Our video transmitter makes 5 W inside a closed drone body and must be kept under 80 °C on a 40 °C day. Give it something to shed heat into.

It will stand against the inner face of a plywood wall. Positions on that wall: s aft of the nose face, z above the chord plane. The transmitter covers s 309 to 343 and z −14 to 10, and has its flat back toward the wall. The wall is free from s 248 to 400 and from z −20 to 22.

Cables cross the wall through three holes: 9 mm at s 304, z 0; 8 mm at s 350, z 8; 8 mm at s 366, z 6. They must not chafe. Other holes in this area are unused and may be covered.

Some cooling air moves through the bay. Mass counts. Quantity: 150 a year, one per aircraft.

Wood carries little heat away, so 5 W needs a metal surface much larger than the transmitter's back. A flat sheet of aluminium 6061-T6, 146 × 40 mm, nearly fills the free wall and leaves about 4,700 mm² in the air beside the transmitter.

Thickness is a balance of mass and conduction. With 1.21 mm, 2.5 W flows each way over about 56 mm: 2.5 × 0.056 / (2 × 167 × 48.4 × 10⁻⁶) = 9 K from transmitter to ends, a little more past the holes. The far ends therefore still work. But in slow air the sheet alone is too small. Black metal then sheds about 14 W/m²K by convection and radiation, which at 30 K over the air is 4,700 × 10⁻⁶ × 14 × 30 = 2.0 W. The transmitter's own faces and the plywood pass perhaps 2 W more. So 5 W would take about 38 K, and with the drop along the sheet the transmitter would reach about 83 °C, 3 K too much.

So the sheet carries a black pin-fin heat sink of 40 × 40 × 10 mm, on thermal tape at s 254 to 294. It is bought and adds about 14 g. The model shows it in one with the sheet and without the tape; only the sheet goes to the laser. The sink sheds about 2 W at 30 K, where the sheet under it would shed 0.7 W. Together with the 4 W above that makes 5.3 W at 30 K, so 5 W takes about 28 K. The sink's 2 W lose about 4 K over the 15 mm of sheet between it and the transmitter, and about 3 K more at the cable hole, in the tape and under the sink. That should bring the transmitter down to about 75 °C. That needs a test, in the closed body and with the air still.

The sheet is laser-cut and tumbled to take the edges off, then anodised black so that it radiates. The three cable holes are 3 mm wider than the wall's, so the cables bear on wood and not on metal. The corners are rounded to 3 mm.

The part in build123d (millimetres):

```python
"""Heat spreader. The video transmitter's heat sink. It lies on the right bay wall in elastic glue, and the transmitter sits on it with thermal tape"""

from build123d import *

BAY_WAYS = ((256, 13, 8), (272, 3, 8), (304, 0, 9), (350, 8, 8), (366, 6, 8))  # station, height and diameter of the bay walls' cable holes
SPREADER, SPREADER_S, SPREADER_Z = (146, 40, 1.21), 324, 1
SPREADER_WAYS, SPREADER_RELIEF = BAY_WAYS[2:], 3  # its holes are wider than the wall's, so that the cables bear on wood only
SINK, SINK_S, SINK_BASE = (40, 40, 10), 274, 2  # a bought pin-fin heat sink, held by thermal tape that isn't drawn
SINK_PINS = (8, 5, 2)  # pins along each side, their pitch and width

length, depth, thickness = SPREADER
with BuildPart() as spreader:
    with BuildSketch():
        with Locations((SPREADER_S, SPREADER_Z)):
            RectangleRounded(length, depth, 3)
        for station, z, d in SPREADER_WAYS:
            with Locations((station, z)):
                Circle((d + SPREADER_RELIEF) / 2, mode=Mode.SUBTRACT)
    extrude(amount=thickness / 2, both=True)
    # The heat sink, on the side away from the wall
    pins, pitch, width = SINK_PINS
    with BuildSketch(Plane.XY.offset(thickness / 2)):
        with Locations((SINK_S, SPREADER_Z)):
            Rectangle(*SINK[:2])
    extrude(amount=SINK_BASE)
    with BuildSketch(Plane.XY.offset(thickness / 2 + SINK_BASE)):
        with Locations((SINK_S, SPREADER_Z)), GridLocations(pitch, pitch, pins, pins):
            Rectangle(width, width)
    extrude(amount=SINK[2] - SINK_BASE)

result = spreader.part
```
